Design the foot of a six-axis arm. It stands on a vehicle's top plate and holds the gear of the upright first axis, whose belt drive must fit inside. Datum: that axis, and the top plate's surface.

From below come four M12 bolts at (±45, ±78) and two 8 mm pins, 10 mm proud, at (0, ±95), which may be 0.12 mm off. A 194 × 112 mm motor plate, centred at (6, 0), closes the underside with M5 screws at (±80, ±48).

The gear hangs inside: flange 142 mm, twelve M5 on 132 mm. Gear and belt reach 50 mm below its seat and 88 mm sideways. Its output passes up through a 122 × 7 mm shaft seal. A stop post stands 108 mm from the axis, and a turning ring begins 79 mm up.

Loads: 310 N·m tilting, 200 N·m about the axis. 40 a year, cleanroom.

This is a bell: a round wall, a thick roof for the gear, and bosses inside for the screws. At 40 a year a cored sand casting in A356-T6 gives that shape with little milling.

The outside is 210 mm, 3 mm clear of the stop post, and the room inside is 194 mm, which leaves walls of 7 to 8 mm. The gear's seat lies 54 mm up, so the belt drive ends 4 mm above the motor plate. Over the seat 14 mm of roof stay, enough for the seal and for M5 threads 2.8 diameters long. The base is 68 mm high, 11 mm under the ring.

Round pins in two round holes could jam with 0.12 mm of scatter. So one hole is 8.02 mm, and the other is a slot, 8.04 × 10 mm, pointing at it: the first locates, the second only sets the angle.

The 200 N·m put 200 / 0.09 / 4 = 0.56 kN on each M12.

The part in CadQuery (millimetres):

```python
"""Base."""

import math
import cadquery as cq

PITCH = {2: 0.4, 3: 0.5, 4: 0.7, 5: 0.8, 6: 1, 8: 1.25, 10: 1.5, 12: 1.75}
DRILL_POINT, LEAD_IN = 140, 0.5
FIT = 0.04
MILLED_FIT = 0.18
DOWEL_PLAY = 0.02
LARGEST_BORED = 100
DRAFT = 1.1
STOCK = 2.5
CAST_ROUND = 4
FLANGE, FLANGE_PCD, FLANGE_M, FLANGE_N, SEAL = 142, 132, 5, 12, 122
PILOT = 3
BASE_D, BASE_HEIGHT, BASE_ROOM, BASE_SEAT = 210, 68, 194, 54
BASE_BOLTS = [(x, y) for x in (-45, 45) for y in (-78, 78)]
BASE_DOWELS, BASE_DOWEL, BASE_DOWEL_DEPTH, BASE_SLOT = [(0, -95), (0, 95)], 8, 12, 10
WAIST_PLATE_SCREWS = [(x, y) for x in (-80, 80) for y in (-48, 48)]


def tan(angle):
    return math.tan(math.radians(angle))


def gear_seat(d):
    """For a bought gear's h7 pilot; a seat that is milled needs more room than a bored one."""
    return d + (MILLED_FIT - FIT) * (d > LARGEST_BORED)


def turned(profile):
    """A lathe profile (r, z), revolved about z."""
    return cq.Workplane("XZ").polyline(profile).close().revolve(360, (0, 0), (0, 1))


def sink(places, profile):
    """One round cutter at each place."""
    cutter = turned(profile).val()
    return cq.Workplane("XY").pushPoints(places).eachpoint(lambda place: cutter.moved(place))


def drill(places, d, depth, point=DRILL_POINT):
    return sink(places, [(0, 0), (d / 2, 0), (d / 2, depth), (0, depth + d / 2 / tan(point / 2))])


def tap(places, m, depth):
    """A blind thread, drilled three pitches deeper."""
    core, deep = round(m - PITCH[m], 1) / 2, depth + 3 * PITCH[m]
    return sink(places, [(0, 0), (m / 2, 0), (m / 2, depth), (core, depth), (core, deep), (0, deep + core / tan(DRILL_POINT / 2))])


def outward(points):
    """Places whose x axis points away from the centre of the base."""
    return [cq.Location((x, y, 0), (0, 0, 1), math.degrees(math.atan2(y, x))) for x, y in points]


def base_block():
    return cq.Workplane("XY").circle(BASE_D / 2 - STOCK * tan(DRAFT)).extrude(BASE_HEIGHT, taper=DRAFT)


def base_core():
    height = BASE_SEAT - PILOT + STOCK
    floor = cq.Workplane("XY", origin=(0, 0, -STOCK))
    room = floor.circle(BASE_ROOM / 2).extrude(height)
    for points, d in ((BASE_BOLTS, 25), (BASE_DOWELS, 18), (WAIST_PLATE_SCREWS, 15)):
        room = room.cut(floor.pushPoints(outward(points)).circle(d / 2).extrude(height))
    room = (
        room.edges("|Z")
        .filter(lambda e: abs(e.Center().y) > 1 and math.hypot(e.Center().x, e.Center().y) > BASE_ROOM / 2 - 0.01)
        .fillet(CAST_ROUND + 2)
    )
    return room.faces(">Z").edges().fillet(CAST_ROUND - 1)


def gear_bore():
    """The gear's seat and the seal's bore above it, each with a lead-in."""
    flange, seal = gear_seat(FLANGE) / 2, SEAL / 2
    return turned([
        (0, BASE_SEAT - PILOT),
        (flange + LEAD_IN, BASE_SEAT - PILOT),
        (flange, BASE_SEAT - PILOT + LEAD_IN),
        (flange, BASE_SEAT),
        (seal + LEAD_IN, BASE_SEAT),
        (seal, BASE_SEAT + LEAD_IN),
        (seal, BASE_HEIGHT),
        (0, BASE_HEIGHT),
    ])


def flange_holes():
    return (
        cq.Workplane("XY", origin=(0, 0, BASE_SEAT))
        .polarArray(FLANGE_PCD / 2, 180 / FLANGE_N, 360, FLANGE_N)
        .circle(FLANGE_M / 2)
        .extrude(BASE_HEIGHT - BASE_SEAT)
    )


def dowel_slot():
    """The first dowel locates the base. The second only clocks it, in a slot that points at the first."""
    width = BASE_DOWEL + FIT
    return cq.Workplane("XY").pushPoints(BASE_DOWELS[1:]).slot2D(BASE_SLOT, width, 90).extrude(BASE_DOWEL_DEPTH)


base = (
    base_block()
    .cut(base_core())
    .cut(gear_bore())
    .cut(flange_holes())
    .cut(tap(BASE_BOLTS, 12, 24))
    .cut(tap(WAIST_PLATE_SCREWS, 5, 12))
    .cut(drill(BASE_DOWELS[:1], BASE_DOWEL + DOWEL_PLAY, BASE_DOWEL_DEPTH))
    .cut(dowel_slot())
)

result = base
```
